- **Job:** one lever at each end of a 50-way ribbon connector locks the plug in, and ejects it by hand.
- **Datum:** pivot pin, 1.5 mm diameter. Heights count from it; "in" is towards the plug.
- **Plug:** underside at -2.5, top at 12.3, end face 2.45 in. Going home, it must swing the lever shut; opening must lift it 3 mm.
- **Housing:** slot 3.9 wide, its well floor at -8.3; below -1.5 and beyond 2.3 outwards, only 2.7 wide with its floor at -5.6. Further in than 5.2, only 1.9 is free between the post rows, and below -2.5 only as far as 10.27 in. From 2.8 up, a pocket 5.3 wide and 3.2 long each way from the pivot. Each springy cheek has a window 1.5 wide x 2 high, centred 0.6 in, 5.6 up.
- **Room:** 22 above the pivot; 9.9 outwards when open.
- **Loads:** 37.5 N to lift, under 40 N by finger; 50 N plug pull; occasionally a 50 N finger on a stuck plug.
- **Quantity:** 2,000 a year, for air at 5 to 50 °C.

One rocking piece can latch and eject: a toe under the plug, a hook over it and a grip above. It is moulded flat in glass-filled PBT and parted in its middle plane, about which it is symmetrical.

The toe reaches 9.5 mm in and is 1.5 mm wide, to pass between the posts. At 25° it lifts the plug 4.2 mm. A finger 16 mm up then needs 37.5 x 9.7 / 16 = 23 N, plus the detent. The toe deepens from 1.9 mm at its tip to 5.4 mm at the wider foot, as the bending moment grows. The foot's inner corner has a 1.5 mm radius.

The hook's underside lies at 13.2, leaving the plug 0.9 mm of play. At 12.7 it would catch the plug's back by 0.2 mm on its way over, while the toe still holds the plug up. Lugs 5 mm wide meet the pocket's end at 25°, where the head has about 0.2 mm of its outward room left, before play in the pivot.

Pips 5.7 mm across click into the windows. They sit 0.2 mm outward of the windows' centres, so the rims press the lever shut without a spring.

The top of the toe's tip lies at -2.5, level with the underside of the plug when it is home, so the plug swings the lever fully shut. With the tip at -3, the plug would stop pushing it 3° short of shut, with the pips still 0.14 mm on the windows' rims.

The part in OpenSCAD (millimetres):

```openscad
// Latch lever. Origin on the pivot. The plug presses the toe down and so swings the hook over its back; opening lifts it off its contacts.

$fn = 96;
eps = 0.01;

LEVER_EYE = 1.7;
LEVER_W = 2.4;
LEVER_GRIP_W = 3.6;
LEVER_ROOT_R = 1.5;
HOOK_ROOT_R = 0.6;
LEVER_SWING = 25;  // keeps the open head within the 9.9 free outwards
LEVER_FACE = -1.9;
LEVER_NECK = -1;
LEVER_BACK = 4.1;
LEVER_HEAD_Z = 9;
LEVER_TOP = 17.5;
LEVER_HEAD_W = 4;
LEVER_EDGE_R = 0.5;
HOOK_W = 3.2;
HOOK_Z = 13.2;
LEVER_GRIP = [[LEVER_BACK, 1.4], [LEVER_BACK, LEVER_HEAD_Z], [LEVER_NECK, LEVER_HEAD_Z], [LEVER_FACE, 7.5]];
LEVER_HEAD = [LEVER_GRIP[1], [3.4, 15.8], [1.6, LEVER_TOP], [LEVER_NECK, LEVER_TOP], LEVER_GRIP[2]];
LEVER_HOOK = [[LEVER_NECK, 15.5], [-3.7, 14.6], [-3.7, HOOK_Z], [LEVER_NECK, HOOK_Z]];  // set for a plug 14.8 high with its strain relief
FOOT_Z = -2.9;
SOLE_Z = -8.3;
TOE_W = 1.5;
LEVER_FOOT = [[LEVER_FACE, FOOT_Z], [-4.2, FOOT_Z], [-1.6, SOLE_Z], [0, SOLE_Z], [1.8, -5.8], [1.8, -0.5]];
LEVER_TOE = [LEVER_FOOT[0], LEVER_FOOT[1], [-9.5, -2.5], [-9.1, -4.4], [-5.7, SOLE_Z], LEVER_FOOT[2], LEVER_FOOT[3]];  // tip level with the seated plug's underside; runs on into the foot
LEVER_HEEL = [LEVER_GRIP[0], [LEVER_FACE, 0], LEVER_FOOT[4], [LEVER_BACK, -3.5]];
POCKET_L = 6.4;
LUG_W = 5;
LUG_ZS = [4.1, 7.1];
WINDOW_X = -0.6;
WINDOW_Z = 5.6;
PIP_D = [2.2, 0.8];
PIP_SPAN = 5.7;
PIP_OFFSET = 0.2;

open_stop = [for (z = LUG_ZS) [(POCKET_L / 2 - z * sin(LEVER_SWING)) / cos(LEVER_SWING), z]];

// Arc of radius r that rounds the corner b between its neighbours a and c
function fillet(a, b, c, r, steps = 24) =
    let (
        u = (a - b) / norm(a - b),
        v = (c - b) / norm(c - b),
        half = acos(u * v) / 2,
        centre = b + (u + v) / norm(u + v) * r / sin(half),
        start = b + u * r / tan(half) - centre,
        from = atan2(start[1], start[0]),
        sweep = (180 - 2 * half) * sign(cross(-u, v))
    )
    [for (i = [0:steps]) centre + r * [cos(from + sweep * i / steps), sin(from + sweep * i / steps)]];

// Side profile in x and z, extruded evenly about the middle plane
module plate(points, width) {
    rotate([90, 0, 0])
        linear_extrude(height = width, center = true)
            polygon(points);
}

module grip() {
    plate(concat(
        [LEVER_GRIP[0], LEVER_GRIP[1]],
        [LEVER_HOOK[0]],  // reaches up into the head
        [LEVER_GRIP[2], LEVER_GRIP[3]],
        fillet(LEVER_GRIP[3], LEVER_FOOT[0], LEVER_FOOT[1], LEVER_ROOT_R),
        [for (i = [1:5]) LEVER_FOOT[i]]
    ), LEVER_GRIP_W);
}

module head() {
    plate(concat(
        [LEVER_HEAD[0]],
        [for (i = [1:3]) each fillet(LEVER_HEAD[i - 1], LEVER_HEAD[i], LEVER_HEAD[i + 1], LEVER_EDGE_R)],
        [LEVER_HEAD[4]]
    ), LEVER_HEAD_W);
}

module hook() {
    plate(concat(
        [for (i = [0:2]) LEVER_HOOK[i]],
        fillet(LEVER_HOOK[2], LEVER_HOOK[3], LEVER_HEAD[4], HOOK_ROOT_R),
        [LEVER_HEAD[4], LEVER_HEAD[0]]
    ), HOOK_W);
}

module lugs() {
    plate(concat(open_stop, [[LEVER_FACE, LUG_ZS[1]], [LEVER_FACE, LUG_ZS[0]]]), LUG_W);
}

// One pin through the lugs, with a cone standing out at each end
module pips() {
    translate([WINDOW_X + PIP_OFFSET, 0, WINDOW_Z])
        rotate([90, 0, 0])
            rotate_extrude()
                polygon([
                    [0, -PIP_SPAN / 2],
                    [PIP_D[1] / 2, -PIP_SPAN / 2],
                    [PIP_D[0] / 2, -LUG_W / 2],
                    [PIP_D[0] / 2, LUG_W / 2],
                    [PIP_D[1] / 2, PIP_SPAN / 2],
                    [0, PIP_SPAN / 2]
                ]);
}

module lever() {
    difference() {
        union() {
            plate(LEVER_HEEL, LEVER_W);
            plate(LEVER_TOE, TOE_W);
            grip();
            head();
            hook();
            lugs();
            pips();
        }
        rotate([90, 0, 0])
            cylinder(d = LEVER_EYE, h = LEVER_GRIP_W + 2 * eps, center = true);
    }
}

lever();
```
